Behind the chest of a toy robot sit a red lamp and an infrared receiver for 940 nm. They need a red window that lets both work and that a child can't push in or pull out.

The chest's front wall is flat there and 1.4 mm thick. Its opening is 15.2 mm wide and 25.2 mm high. Behind the wall there is free room 18.5 mm wide and 2 mm above the opening. Below the opening, two screw bosses leave only 0.6 mm. The window is put in from behind, before the electronics.

The toy falls on its face often, on hard floors, and the window should stay clear of scratches. Planned output is 100,000 a year.

Red polycarbonate passes the lamp's light and 940 nm, and doesn't shatter in a fall. One moulding makes the pane and the flange that holds it.

The pane is 14.7 × 24.8 mm, which leaves 0.2 to 0.25 mm round it in the opening. It stands 0.8 mm into a wall of 1.4 mm, so its face lies 0.6 mm below the chest's. A flat floor then touches the chest and not the window. Its front edge is bevelled by 0.5 mm.

The flange is 1.2 mm thick and bonded to the wall's back. It laps the wall by 1.2 mm at the sides and 1.1 mm at the top. At the bottom the screw bosses leave no room for a lip, so the flange is set 0.6 mm upward and ends within 0.1 mm of the pane's edge. Three lapped sides keep the window from being pulled out, and the bond keeps it from being pushed in. The plain lower edge is also a hidden place for the gate.

CAD program (CadQuery, mm):

```python
"""Window."""

import cadquery as cq

DRAFT = 1
WINDOW_SIZE = (15.2, 25.2)

width, height = WINDOW_SIZE

# "YX" faces down, with its local x along the height
flange = (
    cq.Workplane("YX", origin=(0, 0.6, 0))
    .rect(height + 1, width + 2.4)
    .extrude(1.2, taper=DRAFT)
)
pane = (
    cq.Workplane("XY")
    .rect(width - 0.5, height - 0.4)
    .extrude(0.8, taper=DRAFT)
    .faces(">Z")
    .chamfer(0.5)
)

result = flange.union(pane)
```
